In the robot's shoulder drive, a worm runs between two 17 × 40 × 12 angular contact bearings in one 40 mm bore. Something has to hold the motor-side bearing against the worm's push. From the worm's middle, that bearing's outer face lies at 38 mm. A peel shim of 35 × 39.8 mm, 1 mm thick as fitted, lies on it and sets the preload. The motor plate closes the bore at 86 mm. Four M3 countersunk screws hold the motor to it. Their heads lie flush in the plate's inner face, on a 34 mm circle, in countersinks 6.7 mm wide.

A coupling sleeve 21 mm in diameter spins in the space between. The push reaches 6.9 kN at peak torque. The part must bear on the outer ring only, and must go in and out by hand when the shim is changed. The space is greased and closed. Quantity: 60 a year.

The push has to travel from the shim at 39 mm to the motor plate at 86 mm, round a spinning sleeve. That makes a plain tube 47 mm long. Its outside is 39.8 mm, 0.2 mm under the bore, so it slides in by hand and still stays central on the ring. Its bore is 35 mm, like the shim's. That keeps it off the inner ring and leaves 7 mm round the sleeve.

All edges have 0.5 mm chamfers, so the end faces bear between 36 and 38.8 mm. That is 164 mm² at the shim, and 6.9 kN puts 42 MPa on it. At the motor plate the end face crosses the four countersinks, which leaves 131 mm² and makes it 53 MPa. 6061-T6 carries both easily. No screw head may stand proud of the plate, or the tube would rest on it. Steel would only add weight. The tube is turned and parted off. Its length needs no tight tolerance, because the peeled shim takes up the error. The shim can't take up a slant, so the parted end is faced, parallel to the other within 0.02 mm.

The model, in build123d:

```python
"""Shoulder thrust tube."""

from collections import namedtuple
from math import acos, atan2, cos, degrees, hypot, radians, sin
from build123d import *

WormSet = namedtuple("WormSet", "m teeth face worm_d thread bearing span width height plate motor_d motor_l face_r screws")
BIG = WormSet(3, 25, 24, 33, 18, "7203", 26, 46, 46, 86, 42, 140, 17, (-34, 56))
WORM_SHIM_T = 1  # peeled from 1.6 to what each cartridge measures, for 0 to 0.03 of preload
BEARINGS = {"6204": (20, 47, 14), "6906": (30, 47, 9), "6904": (20, 37, 9), "6807": (35, 47, 7), "6804": (20, 32, 7),
            "6803": (17, 26, 5), "6801": (12, 21, 5), "7203": (17, 40, 12), "7001": (12, 28, 8), "3000": (10, 26, 12)}
LEAD_IN = 0.5


def polar(r, angle, about=(0, 0)):
    return about[0] + r * cos(radians(angle)), about[1] + r * sin(radians(angle))


def wrap(circles):
    """The face inside a line drawn anticlockwise round circles (x, y, r); a negative r is a hollow corner, 0 a sharp one."""
    pairs = list(zip(circles, circles[1:] + circles[:1]))
    normals = [degrees(atan2(b[1] - a[1], b[0] - a[0]) - acos((a[2] - b[2]) / hypot(b[0] - a[0], b[1] - a[1]))) for a, b in pairs]
    edges = []
    for k, (a, b) in enumerate(pairs):
        if a[2]:
            sweep_angle = (normals[k] - normals[k - 1]) % 360 - 360 * (a[2] < 0)
            edges.append(Edge.make_three_point_arc(*(polar(a[2], normals[k - 1] + sweep_angle * f, a) for f in (0, 0.5, 1))))
        edges.append(Edge.make_line(polar(a[2], normals[k], a), polar(b[2], normals[k], b)))
    return Face(Wire(edges))


def rounded(corners, radius=0):
    """A polygon through corners (x, y) or (x, y, fillet radius)."""
    if sum(a[0] * b[1] - a[1] * b[0] for a, b in zip(corners, corners[1:] + corners[:1])) < 0:
        corners = corners[::-1]
    circles = []
    for before, here, after in zip(corners[-1:] + corners, corners, corners[1:] + corners[:1]):
        r, point = here[2] if len(here) > 2 else radius, Vector(*here[:2])
        back, on = (Vector(*before[:2]) - point).normalized(), (Vector(*after[:2]) - point).normalized()
        centre = point + (back + on).normalized() * (r / sin(acos(back.dot(on)) / 2)) if r else point
        circles.append((centre.X, centre.Y, r if on.cross(back).Z > 0 else -r))
    return wrap(circles)


def turned(steps, bores=(), start=0, edge=LEAD_IN, mode=Mode.ADD, plane=Plane.XY):
    """Revolves steps and bores, each (diameter, up to z), with every outer corner chamfered."""
    def side(rows):
        return [p for (d, z), z0 in zip(rows, [start] + [z for _, z in rows]) for p in (Vector(d / 2, z0), Vector(d / 2, z))]
    line, corners = side(steps) + side(bores or [(0, steps[-1][1])])[::-1], []
    for before, here, after in zip(line[-1:] + line, line, line[1:] + line[:1]):
        back, on = before - here, after - here
        if edge and here.X and on.cross(back).Z > 0 and min(back.length, on.length) > 2.2 * edge:
            corners += [here + back.normalized() * edge, here + on.normalized() * edge]
        else:
            corners.append(here)
    spun(rounded([(p.X, p.Y) for p in corners]), mode, plane)


def spun(section, mode=Mode.ADD, plane=Plane.XY):
    revolve(plane * (Plane.XZ * section), Axis(plane.origin, plane.z_dir), mode=mode)


s = BIG

_, d, w = BEARINGS[s.bearing]
with BuildPart() as p:
    turned([(d - 0.2, s.plate)], [(d - 5, s.plate)], start=s.span + w + WORM_SHIM_T)

result = p.part
```
